- Magnetic core of a current transformer that measures up to 1200 A at 60 Hz in a neutral bar.
- The bar is 101.6 mm wide and 9.53 mm thick. Datum: the middle of its front face.
- Along the bar, two cable lugs stand on its front with 30 mm between them; the core must pass between the lugs.
- Its coil comes ready wound and closed: bore 27 x 8.5 mm, 42.5 mm long, windings 16 mm thick on every side. It lies behind the bar, with its length across the bar.
- The coil has 12,000 turns and about 900 ohm, and gives 0.1 A at 1200 A.
- Behind the bar, 76 mm is free.
- 4,000 a year, indoors at up to 40 °C.

A closed coil and a wide bar must both end up inside one steel ring. Loose U and I laminations solve that: they are laced through the coil from alternate sides, then clamped while their adhesive sets. Grain-oriented steel, stamped 0.3 mm thick, keeps magnetising current and loss low.

The window is 103.6 x 28 mm. That gives the bar 1 mm at each edge and, in depth, room for 9.53 mm of copper, 16 mm of winding and 2.5 mm of play. The stack is 26 mm, which fits the coil's bore and clears each lug by 2 mm.

Limbs 7.5 mm wide give 195 mm² of steel. Driving 0.1 A through 900 ohm takes 90 V, so the flux density is 90 / (4.44 × 60 × 12,000 × 0.000195) = 0.14 T. That leaves the core far from saturation at rated current, with margin for faults.

The part in CadQuery (millimetres):

```python
"""Neutral sensor core. The current transformer's U and I laminations, laced through the finished coil from each side in turn.

The origin is on the bar's front face, at the middle of its width and midway between the lugs, 135 mm to the right of the datum.
X runs along the bar to the right, Z back through the bar to the coil.
"""

import cadquery as cq

NEUTRAL = (412, 101.6, 9.53)
bar, stack, limb, window = NEUTRAL[1], 26, 7.5, 28

core = (
    cq.Workplane("YZ", origin=(0, 0, window / 2))
    .rect(bar + 2 + 2 * limb, window + 2 * limb)
    .rect(bar + 2, window)
    .extrude(stack / 2, both=True)
)

result = core
```
